One partition separates fume from cleaned air in a mobile downdraft welding table. The H13 filter is pressed down on it, and the air leaves downward through it. Datum: the filter cabinet's mid-width, front plane and foot.

- Top face at 46 mm.
- The filter's gasket is 562 × 460 mm outside and 15 wide, centred 297 back, under about 360 N (estimate).
- Walls: inner faces at x = ±330.5 and 591 back. Front jambs end at ±302, the side walls' feet at ±272.
- The back wall, 1.5 thick, is notched at both ends for tabs that set this part's height: from x = ±303.6 outward, 43.9 to 46.1 up. The side walls' rear flanges cover the notches.
- The door's seal bears on the front plane, 30 to 40 up.
- The cabinet's foot gasket lies 32 to 48 back; this part presses it between the feet.
- Door switch, M12 bush: x = −280, 19 up, facing forward.
- A 6 mm sensing pipe passes at x = 240, 576 back.
- The lower hinge's backing piece is joined to its right front corner.

No leak is allowed. 400 a year.

A leak here would send fume past the H13 filter. The deck is therefore one piece of 2 mm DC01, laser cut and folded, which can be seal welded to the walls all round. Rims folded down 20 mm at the sides and rear give those welds a face and stiffen the edges.

The window is 520 × 420 mm. Its edge lies 6 mm inside the filter's gasket at the ends and 5 mm at front and rear, so the whole gasket has flat metal under it. The clamping force gives it about 360 N / 29,800 mm² = 12 kPa.

The front folds down the full 46 mm to the cabinet's foot and so forms the sill. The door's seal meets its flat part. A 12.4 mm hole for the door switch lies below the seal.

From the sill's foot a lip runs 50 mm back between the side walls' feet and covers the foot gasket with 2 mm to spare. The sensing pipe has a 6.2 mm hole, to be welded tight.

The part in FreeCAD (millimetres):

```python
"""Sealing deck. The main filter's clean face seals on it, and it alone parts fume from cleaned air. Its front fold is the cabinet's sill.
Here z = 0 is its top face, 46 above the cabinet's foot, and y = 0 lies 278 behind the front plane; y runs to the rear."""

from math import sqrt

import FreeCAD as App
import Part
from FreeCAD import Vector

SHEET = 1.5
DECK = 2
SEAM = 0.2  # between folded edges that are welded
CASTOR_H = 82
BASE_T = 6
HALF_W = 332
FRONT_Y = -278
BACK_Y = 316
MID_Y = (FRONT_Y + BACK_Y) / 2
FAN_Z = CASTOR_H + BASE_T
FAN_H = 485
FILTER_Z = FAN_Z + FAN_H
JAMB = 30
FOOT_FLANGE = 60
PIPE_D = 6
DIRTY_TAP = (240, 298)
SILL_H = 46
SILL_FOOT = 50
DECK_RIM = 20
WINDOW = (520, 420)
WINDOW_R = 10
SILL_Z = FILTER_Z + SILL_H
DOOR_SWITCH_AT = (-280, 592)
DOOR_SWITCH_BUSH = 12
X, Y, Z = Vector(1, 0, 0), Vector(0, 1, 0), Vector(0, 0, 1)


def box(x0, x1, y0, y1, z0, z1):
    """A box between these limits."""
    return Part.makeBox(x1 - x0, y1 - y0, z1 - z0, Vector(x0, y0, z0))


def flange(root, off, way, run, flat, t):
    """A bend and the flat after it. root is on the sheet's outside where the bend starts, off points off the sheet, way is where it folds to and run goes along the edge."""
    hinge = root + way * (2 * t)
    diagonal = (off - way) * (1 / sqrt(2))
    outer, inner = hinge + off * (2 * t), hinge + off * t
    outer_tip, inner_tip = outer + way * flat, inner + way * flat
    inner_root = root + way * t
    section = Part.Wire([
        Part.Arc(root, hinge + diagonal * (2 * t), outer).toShape(),
        Part.LineSegment(outer, outer_tip).toShape(),
        Part.LineSegment(outer_tip, inner_tip).toShape(),
        Part.LineSegment(inner_tip, inner).toShape(),
        Part.Arc(inner, hinge + diagonal * t, inner_root).toShape(),
        Part.LineSegment(inner_root, root).toShape(),
    ])
    return Part.Face(section).extrude(run)


def drill(part, points, way, d, depth=4):
    """Holes through the sheet at these points."""
    for p in points:
        part = part.cut(Part.makeCylinder(d / 2, 2 * depth, p - way * depth, way))
    return part


def windows(part, points, size, depth=4):
    """Openings with round corners through a level sheet at these points."""
    for x, y in points:
        punch = box(x - size[0] / 2, x + size[0] / 2, y - size[1] / 2, y + size[1] / 2, -depth, depth)
        upright = [e for e in punch.Edges if e.BoundBox.ZLength > depth]
        part = part.cut(punch.makeFillet(WINDOW_R, upright))
    return part


TONGUE_X = HALF_W - JAMB - SEAM  # a deck's front fold lies between the jambs
DECK_EAR_X = TONGUE_X + DECK


def filter_deck(window, front, lip, lip_short=0):
    """Its top is z = 0. It is folded down and seal welded to walls and jambs, the weld filling its corner reliefs. The door seals on its front fold, which has a lip."""
    bend = 2 * DECK
    web_x = HALF_W - SHEET - bend
    web_front, web_back = FRONT_Y + bend, BACK_Y - 2 * SHEET - bend
    rim = DECK_RIM - bend
    side_front, side_back = web_front + SEAM, BACK_Y - 2 * SHEET - SEAM
    lip_x = TONGUE_X - lip_short

    web = box(-web_x, web_x, web_front, web_back, -DECK, 0)
    solids = [
        flange(Vector(-TONGUE_X, web_back, 0), Y, -Z, X * (2 * TONGUE_X), rim, DECK),
        flange(Vector(-TONGUE_X, web_front, 0), -Y, -Z, X * (2 * TONGUE_X), front - 2 * bend, DECK),
        flange(Vector(-lip_x, FRONT_Y, bend - front), -Z, Y, X * (2 * lip_x), lip - bend, DECK),
    ]
    for way in (-1, 1):
        solids.append(flange(Vector(way * web_x, side_front, 0), X * way, -Z, Y * (side_back - side_front), rim, DECK))
        # ears that close it up to the jambs, and tabs that set its height in the back
        x0, x1 = sorted((way * DECK_EAR_X, way * web_x))
        for y0, y1 in ((FRONT_Y + SHEET, web_front), (web_back, BACK_Y - SHEET - SEAM)):
            solids.append(box(x0, x1, y0, y1, -DECK, 0))
    part = web.multiFuse(solids).removeSplitter()
    part = windows(part, [(0, MID_Y)], window)
    return drill(part, [Vector(*DIRTY_TAP, 0)], Z, PIPE_D + SEAM)


short = FOOT_FLANGE - JAMB
part = filter_deck(WINDOW, SILL_H, SILL_FOOT, short)
ears = []  # ears that stand on the side walls' feet
for way in (-1, 1):
    x0, x1 = sorted((way * (TONGUE_X - short + DECK), way * TONGUE_X))
    ears.append(box(x0, x1, FRONT_Y, FRONT_Y + DECK, SHEET - SILL_H, 2 * DECK - SILL_H))
part = part.multiFuse(ears).removeSplitter()
part = drill(part, [Vector(DOOR_SWITCH_AT[0], FRONT_Y, DOOR_SWITCH_AT[1] - SILL_Z)], Y, DOOR_SWITCH_BUSH + 0.4)

result = part
Part.show(result)
```
